This is the flexible toothed member of a 120:1 strain wave reducer. It carries torque from the mesh to the output. Heights run forward from the output ring's rear face, z = 0.

- Output ring: centring seat 90 mm across, 1.1 deep; 110 mm outside. Twelve M4 bolts and four M3 screws on a 102 mm circle, each screw midway between bolts.
- Host's output plate: clamps from behind, within 5 mm of z = 0. It has pockets for the heads of the M3 screws, which stand 3 behind this part.
- Fixed bearing ring: 67 mm bore, rear face at z = 1.5.
- Rigid spline: 242 internal teeth, module 0.2625, tips on 63.085 mm, from z = 18.2 to 30.7.
- Flexible bearing: 61.3 mm outside, 9 wide, centred at z = 25.7. It is bent oval by 0.27 each way, and the oval turns inside this part.
- Torque: 67 Nm rated, 304 Nm momentary.
- Life: 10⁹ input turns, greased.
- 3,000 a year.

A ratio of 120 against 242 teeth asks for 240 here, on a 63 mm pitch circle. The part must bend twice a turn for its whole life, so thickness is the enemy. Barrel and diaphragm are 0.4 thick, and 304 Nm gives 127 N/mm² of shear in the barrel. The diaphragm turns outward to a 3.3 flange that takes the bolts. The knee keeps the same 0.4 round radii of 1 and 1.4.

A step 89.99 across and 0.8 high centres the flange in its seat. The tooth band is 11.5 long and ends in a ramp where the tool runs out. Since the barrel bends as a cone, its rim moves furthest, so the teeth sink by 0.07 toward it.

I use 42CrMo4: a forged blank, turned with a thick wall, quenched and tempered to 40 HRC, then toothed, and last ground thin. Ground thin first, it would warp in the quench. Toothed first, it would keep the quench's distortion in teeth only 0.5 high, and at 40 HRC they can still be cut.

CAD program (CadQuery, mm):

```python
"""Flexspline. Teeth, barrel, diaphragm and flange in one piece. z = 0 is the flange's rear face, 3.3 behind the output ring's."""

from math import cos, pi, radians, sin, tan
import cadquery as cq

BODY_D = 110                    # pilot h7, flange and outer ring alike
OUTER_PCD, OUTER_HOLES = 102, 12
BOLT_HOLE = 4.5                 # ISO 273 medium, for the host's M4 bolts
EDGE = 0.5
BREAK = 0.2
SCREWS = 4
SCREW_HOLE = 3.4
HEAD_H = 3
FLEX_TEETH = 240
PITCH_D = 63                    # of the flexspline
MODULE = PITCH_D / FLEX_TEETH
ADDENDUM, DEDENDUM, FLANK_ANGLE = 0.22, 0.28, 12
FLEX_TIP_D = PITCH_D + 2 * ADDENDUM
TOPPING = 0.05                  # the tools cut the tips too, and take so much off the blanks
FRONT_RELIEF = 0.07
FLEX_LEAD = 0.4
FLANGE_T, RECESS_D, RECESS_R = 3.3, 88, 1
FLEX_L, FLEX_BORE = 33.7, 61.3
WALL, KNEE_R = 0.4, 1           # barrel and diaphragm, and the inner radius between them
BAND_W, BAND_RAMP = 11.5, 1.5   # tooth band and its run-out into the barrel
PILOT_D, PILOT_H, PILOT_PLAY = 90, 0.8, 0.01  # the diaphragm stands on a step, which centres the flange in the outer ring
DIAPHRAGM_Z = FLANGE_T + PILOT_H  # its front face
CIRCULAR_T = 10
INNER_H = 19.2
INNER_GAP = 0.7
CAM_W = 7
CAM_SUNK = 1.5
FLEX_Z = HEAD_H
INNER_Z = FLEX_Z + DIAPHRAGM_Z + INNER_GAP
CIRCULAR_Z = INNER_Z + INNER_H
TOP_Z = CIRCULAR_Z + CIRCULAR_T
BALL_Z = TOP_Z - CAM_SUNK - CAM_W / 2
FLEX_LINE = [(FLEX_L - BAND_W - BAND_RAMP, 0), (BALL_Z - FLEX_Z, 0), (FLEX_L, -FRONT_RELIEF)]
OUTER_TURN = 45
CAM_TURN = 63
OUTER_FIRST = 180 / OUTER_HOLES


def through_hole(d, length, rear, front):
    """The room of a hole from z = 0 to length, with a chamfer at each mouth."""
    return (
        cq.Workplane("XZ")
        .polyline([(0, 0), (d / 2 + rear, 0), (d / 2, rear), (d / 2, length - front), (d / 2 + front, length), (0, length)])
        .close()
        .revolve(360, (0, 0, 0), (0, 1, 0))
        .val()
    )


def corner(r, z):
    """The corner of a section that lies at this (r, z)."""
    return cq.selectors.NearestToPointSelector((r, z, 0))


def polar(r, angle):
    return r * cos(angle), r * sin(angle)


def tooth_arcs(teeth, outward, inward, turn, shift, points):
    """The arcs of a toothed outline, each as so many points: by turns one outside and one inside the pitch circle, the first at turn degrees."""
    pitch_r, flank, arcs = MODULE * teeth / 2, radians(FLANK_ANGLE), []
    for k in range(2 * teeth):
        way, height = (-1, inward) if k % 2 else (1, outward)
        radius = (pi * MODULE / 4 - height * tan(flank)) / (1 / cos(flank) - tan(flank))
        around = [polar(radius, (pi / 2 - flank) * (2 * n / (points - 1) - 1)) for n in range(points)]
        arcs.append([polar(pitch_r + shift + way * (height - radius + u), radians(turn) + k * pi / teeth + v / pitch_r) for u, v in around])
    return arcs


def flex_arcs(shift=0, points=3):
    """The flexspline's teeth, one of them at each end of the cam's long axis."""
    return tooth_arcs(FLEX_TEETH, ADDENDUM, DEDENDUM, CAM_TURN - OUTER_TURN, shift, points)


def toothed(arcs):
    """The wire of these arcs and the straight flanks between them."""
    arcs = [[cq.Vector(x, y, 0) for x, y in arc] for arc in arcs]
    edges = []
    for arc, after in zip(arcs, arcs[1:] + arcs[:1]):
        edges += [cq.Edge.makeThreePointArc(*arc), cq.Edge.makeLine(arc[-1], after[0])]
    return cq.Wire.assembleEdges(edges)


# Round as it comes off the machines, so it is drawn 0.27 into the oval bearing that bends it into mesh
bore, barrel, blank, rim, recess = FLEX_BORE / 2, FLEX_BORE / 2 + WALL, FLEX_TIP_D / 2 + TOPPING, BODY_D / 2, RECESS_D / 2
floor, band, pilot = DIAPHRAGM_Z - WALL, FLEX_L - BAND_W, (PILOT_D - PILOT_PLAY) / 2
section = (
    cq.Sketch()
    .polygon([(recess, 0), (rim, 0), (rim, FLANGE_T), (pilot, FLANGE_T), (pilot, DIAPHRAGM_Z), (barrel, DIAPHRAGM_Z),
              (barrel, band - BAND_RAMP), (blank, band), (blank, FLEX_L), (bore, FLEX_L), (bore, floor), (recess, floor), (recess, 0)])
    .vertices(corner(barrel, DIAPHRAGM_Z)).fillet(KNEE_R).reset()
    .vertices(corner(bore, floor)).fillet(KNEE_R + WALL).reset()
    .vertices(corner(recess, floor)).fillet(RECESS_R).reset()
    .vertices(corner(rim, 0)).chamfer(EDGE).reset()
    .vertices(corner(blank, FLEX_L)).chamfer(FLEX_LEAD).reset()
    .vertices(corner(recess, 0) + corner(rim, FLANGE_T) + corner(pilot, DIAPHRAGM_Z) + corner(bore, FLEX_L)).chamfer(BREAK).reset()
)
flexspline = cq.Workplane("XZ").placeSketch(section).revolve(360, (0, 0, 0), (0, 1, 0))

bolt_hole = through_hole(BOLT_HOLE, FLANGE_T, BREAK, BREAK)
screw_hole = through_hole(SCREW_HOLE, FLANGE_T, BREAK, BREAK)
flexspline = flexspline.cut(
    cq.Workplane("XY").polarArray(OUTER_PCD / 2, OUTER_FIRST, 360, OUTER_HOLES).eachpoint(lambda loc: bolt_hole.moved(loc))
).cut(
    cq.Workplane("XY").polarArray(OUTER_PCD / 2, 0, 360, SCREWS).eachpoint(lambda loc: screw_hole.moved(loc))
)

teeth = cq.Solid.makeLoft([toothed(flex_arcs(shift)).moved(cq.Location((0, 0, z))) for z, shift in FLEX_LINE], True)
gaps = (
    cq.Workplane("XY")
    .workplane(offset=FLEX_L)
    .circle(blank + 1)
    .extrude(-BAND_W - BAND_RAMP)
    .cut(cq.Workplane(obj=teeth))
)

result = flexspline.cut(gaps)
```
